Each front motor of a six-rotor drone sits on an arm like this, one on either side in mirrored positions, 6,000 a year. Measured along the arm from the rotor axis, it takes a motor with M3 holes at 16 to 19 mm or M2 holes at 12 to 16 mm, a 5.5 mm leg with an M3 thread at 42.2 mm, and a speed controller tied on with an 8 mm strap between 58 and 70 mm; two body plates, 3 mm apart, grip it from 71.2 mm inward, with an M3 post screw at 76 mm and an M3 bolt at 85.7 mm. The leg's foot, 50 mm below, can meet 22.4 N upward and 11.2 N outward at once, and bare motor leads may touch the arm.

The gap between the body plates makes this a 3 mm part, and bare leads ask for an insulator: FR4, drilled and routed.

It is symmetrical about its centre line, so one piece serves both sides. The motor pad has oblong M3 holes and diagonal M2 slots for both patterns, round a 9 mm shaft hole. Its sides bulge by 0.8 mm, which leaves 2.2 mm of sheet outside the M3 holes.

A notch 11 mm long and 1.3 mm deep in each edge keeps the strap in place. Together with a small triangular window it leaves a section 10.6 mm wide, 24.3 mm from the leg. The landing gives 22.4 x 24.3 + 11.2 x 51.5 = 1,121 N mm there, or 70 MPa against the laminate's 340 MPa.

Long windows on both sides of the leg save weight and leave an island round its screw. The island hangs on the strip between the windows, and this is the most stressed section: 3.2 mm wide, 6.6 mm inward of the leg. If the strip carried the whole landing alone, 22.4 x 6.6 + 11.2 x 51.5 = 725 N mm, it would see about 150 MPa, still less than half of the laminate's 340 MPa. From the post screw inward the root narrows to an 8 mm tongue.

CAD program (build123d, mm):

```python
"""Front arm."""

import math
from build123d import *

ARM_T = 3  # stock laminate, which fills the gap between the body plates
INSIDE_R = 1  # inside corners of windows and outlines
M3_HOLE = 3.2
M2_HOLE = 2.2
PAD_HALF = 12.5
PAD_NOSE, PAD_NOSE_R = 16.4, 14
PAD_CORNER, PAD_SHOULDER = 10.5, -9
PAD_BULGE, PAD_BULGE_R = 0.8, 4
NECK = (-14, 8.4)
SHAFT_HOLE = 9
MOTOR_M3 = (16, 19)  # the standard 16 x 19 mm M3 pattern of 22xx motors, either way round
MOTOR_M2 = 16  # the standard 12 x 16 mm M2 pattern of 18xx motors
LEG_AT = -42.2
TRUSS_HALF, TRUSS_R = 6.1, 3
ISLAND = (LEG_AT, 4.8, 6)  # the side windows give way to the leg
TRUSS_OUTER = [(-22.4, TRUSS_HALF), (-36, 1.15, TRUSS_R)]  # a side window's corners, outboard and inboard of the island
FRONT_TRUSS_INNER = [(-48.5, 1.3, TRUSS_R), (-54.4, 3.4, 1.5), (-54.4, 6.5, 1.5)]
NECK_TRIANGLE = (-16.4, -30.5, 4.6)  # base, apex, half width
FRONT_TRIANGLE = (-67.5, -54, 2.6)
FRONT_HALF, FRONT_NOTCH = 9, (-58.4, -69.4, 7.7)
FRONT_BOLTS = [(-85.7, 0)]
FRONT_POST = (-76, 0)
ROOT_END, ROOT_TAPER, ROOT_R = 4.5, 15, 3  # the roots' ends between the plates
TONGUE_L, TONGUE_HALF = 6.5, 4  # a root ends in a tongue, which on the drone's middle and rear arms makes room for the circuit boards' screws


def rounded(corners, radius=0):
    """A face through corners (x, y), rounded to radius; a third value is that corner's own radius."""
    with BuildSketch() as face:
        with BuildLine():
            FilletPolyline(*[c[:2] for c in corners], radius=[c[2] if len(c) > 2 else radius for c in corners], close=True)
        make_face()
    return face.sketch


def flipped(side):
    """The same corners on the other side of the x axis, on the way back."""
    return [(x, -y, *r) for x, y, *r in reversed(side)]


def triangle(base, apex, half):
    """A truss window that points along x."""
    return rounded([(base, half), (apex, 0), (base, -half)], INSIDE_R)


def corners_near(sketch, points, reach):
    return [v for v in sketch.vertices() if any(math.dist((v.X, v.Y), p) < reach for p in points)]


def notched(half, notch):
    """An arm's edge past its tie notch."""
    start, end, floor = notch
    return [(start, half), (start, floor, INSIDE_R), (end, floor, INSIDE_R), (end, half)]


def arm_sketch(edge, bolts, inner_truss):
    """What all arms share: motor pad, truss round the leg, and a root that narrows to a tongue round its inner bolt."""
    end = bolts[-1][0] - ROOT_END
    root = [(end + ROOT_TAPER, edge[-1][1], ROOT_R), (end + TONGUE_L, TONGUE_HALF, ROOT_R), (end, TONGUE_HALF, ROOT_R)]
    side = [(PAD_CORNER, PAD_HALF), (PAD_SHOULDER, PAD_HALF), (*NECK, INSIDE_R), *edge, *root]
    with BuildSketch() as arm:
        add(rounded([(PAD_NOSE, 0, PAD_NOSE_R), *side, *flipped(side)]))
        with GridLocations(0, 2 * (PAD_HALF + PAD_BULGE - PAD_BULGE_R), 1, 2):
            Circle(PAD_BULGE_R)
        fillet(corners_near(arm, [(0, PAD_HALF), (0, -PAD_HALF)], PAD_BULGE_R), PAD_BULGE_R)
        Circle(SHAFT_HOLE / 2, mode=Mode.SUBTRACT)
        for angle in (45, -45):
            SlotCenterToCenter(MOTOR_M2, M2_HOLE, rotation=angle, mode=Mode.SUBTRACT)
        with PolarLocations(sum(MOTOR_M3) / 4, 4):
            SlotCenterToCenter((MOTOR_M3[1] - MOTOR_M3[0]) / 2, M3_HOLE, mode=Mode.SUBTRACT)
        add(triangle(*NECK_TRIANGLE), mode=Mode.SUBTRACT)
        window = rounded([*TRUSS_OUTER, ISLAND, *inner_truss], INSIDE_R)
        add(window, mode=Mode.SUBTRACT)
        mirror(window, Plane.XZ, mode=Mode.SUBTRACT)
        with Locations((LEG_AT, 0), *bolts):
            Circle(M3_HOLE / 2, mode=Mode.SUBTRACT)
    return arm.sketch


with BuildPart() as arm:
    extrude(arm_sketch(notched(FRONT_HALF, FRONT_NOTCH), [FRONT_POST, *FRONT_BOLTS], FRONT_TRUSS_INNER), ARM_T)
    extrude(triangle(*FRONT_TRIANGLE), ARM_T, mode=Mode.SUBTRACT)

result = arm.part
```
